Three power units ride on one shelf beside the battery, and the loaded shelf goes into the vehicle as a unit. Origin is the shelf's centre, y lengthwise.

- Motor controller, 2.6 kg: M5 screws at x ±102, y 68 and 202.
- Distribution box, 1.7 kg: x ±97, y −72 and 32.
- Converter, 1.2 kg: x ±92, y −197 and −113.

All are screwed from above; nobody can hold a nut below.

The shelf lies between two cross tubes whose faces are at y ±230. It rests on four welded tabs, 24 mm wide, with M8 threads at x ±128, y ±210. Welding can shift these lengthwise by 3 mm. Bumps triple all weights. There is room for 300 mm of width. We need 200 a year.

The units weigh 5.5 kg, so bumps load the shelf with about 160 N over a 420 mm span. A flat 2 mm sheet would sag about 4 mm under that at mid-span. With both long edges folded down by 24 mm it sags less than 0.1 mm, so the shelf is a channel of 2 mm S235, laser cut and powder coated.

It is 290 mm wide and 454 mm long, which leaves 3 mm to each cross tube. The folded edges pass outside the tabs with 3 mm to spare.

The four mounting holes are slots, 9 × 17 mm and lengthwise. An M8 bolt can move 4.5 mm either way in them, more than the welding error.

Twelve 6.4 mm holes take M5 clinch nuts, pressed in from below. The units can then be screwed down from above on the bench.

CAD program (FreeCAD, mm):

```python
"""Power shelf, drawn upside down as it lies on the brake: its top face is on z = 0 and its edges fold toward +z. Half a turn about y brings it the way it is mounted."""

import math

import FreeCAD as App
import Part
from FreeCAD import Vector

TUBE = 40
BAY_Y = (-240, 260)
SHELF_W = 290
SHELF_T = 2
SHELF_PLAY = 6
SHELF_SCREW = 128
SHELF_SLOT = 17
SHELF_TAB_HOLE = 20
BAY_L = BAY_Y[1] - BAY_Y[0] - TUBE
UNITS = {"Motor controller": (-1, (0, 135), (220, 150, 62)), "Contactor box": (-1, (0, -20), (210, 120, 75)), "Converter": (-1, (0, -155), (200, 100, 48)),
         "Receiver": (1, (-68, -30), (120, 80, 32)), "Telematics unit": (1, (68, -30), (120, 80, 32))}
FOOT_HOLE_IN = 8


def corners(w, h, inset=0):
    return [(u * (w / 2 - inset), v * (h / 2 - inset)) for u in (-1, 1) for v in (-1, 1)]


def flange(t, r, start, width, height, turn=0):
    """Folds a flange up from a sheet that lies on z = 0: its bend begins at x = start, turned so many degrees about z."""
    def at(x, z):
        return Vector(start + x, -width / 2, z)

    outer = (r + t) * math.sqrt(0.5)
    inner = r * math.sqrt(0.5)
    profile = Part.Wire([
        Part.Arc(at(0, 0), at(outer, r + t - outer), at(r + t, r + t)).toShape(),
        Part.LineSegment(at(r + t, r + t), at(r + t, height)).toShape(),
        Part.LineSegment(at(r + t, height), at(r, height)).toShape(),
        Part.LineSegment(at(r, height), at(r, r + t)).toShape(),
        Part.Arc(at(r, r + t), at(inner, r + t - inner), at(0, t)).toShape(),
        Part.LineSegment(at(0, t), at(0, 0)).toShape(),
    ])
    return Part.Face(profile).extrude(Vector(0, width, 0)).rotated(Vector(0, 0, 0), Vector(0, 0, 1), turn)


def slot(x, y, length, width, depth):
    r = width / 2
    h = length / 2 - r
    a, b, c, d = Vector(x + r, y - h, 0), Vector(x + r, y + h, 0), Vector(x - r, y + h, 0), Vector(x - r, y - h, 0)
    outline = Part.Wire([
        Part.LineSegment(a, b).toShape(),
        Part.Arc(b, Vector(x, y + length / 2, 0), c).toShape(),
        Part.LineSegment(c, d).toShape(),
        Part.Arc(d, Vector(x, y - length / 2, 0), a).toShape(),
    ])
    return Part.Face(outline).extrude(Vector(0, 0, depth))


def unit_holes(name):
    side, (u, v), (w, h, tall) = UNITS[name]
    return [(u + x, v + y) for x, y in corners(w, h, FOOT_HOLE_IN)]


SHELF_HOLES = {side: [h for name, unit in UNITS.items() if unit[0] == side for h in unit_holes(name)] for side in (1, -1)}
SHELF_BOLTS = corners(2 * SHELF_SCREW, BAY_L - 2 * SHELF_TAB_HOLE)
side = -1

flat = SHELF_W / 2 - 2 * SHELF_T
length = BAY_L - SHELF_PLAY
shelf = Part.makeBox(2 * flat, length, SHELF_T, Vector(-flat, -length / 2, 0))
shelf = shelf.multiFuse([flange(SHELF_T, SHELF_T, flat, length, 24, turn) for turn in (0, 180)]).removeSplitter()

holes = [Part.makeCylinder(6.4 / 2, SHELF_T, Vector(-x, y, 0)) for x, y in SHELF_HOLES[side]]
slots = [slot(x, y, SHELF_SLOT, 9, SHELF_T) for x, y in SHELF_BOLTS]

result = shelf.cut(holes + slots)
Part.show(result)
```
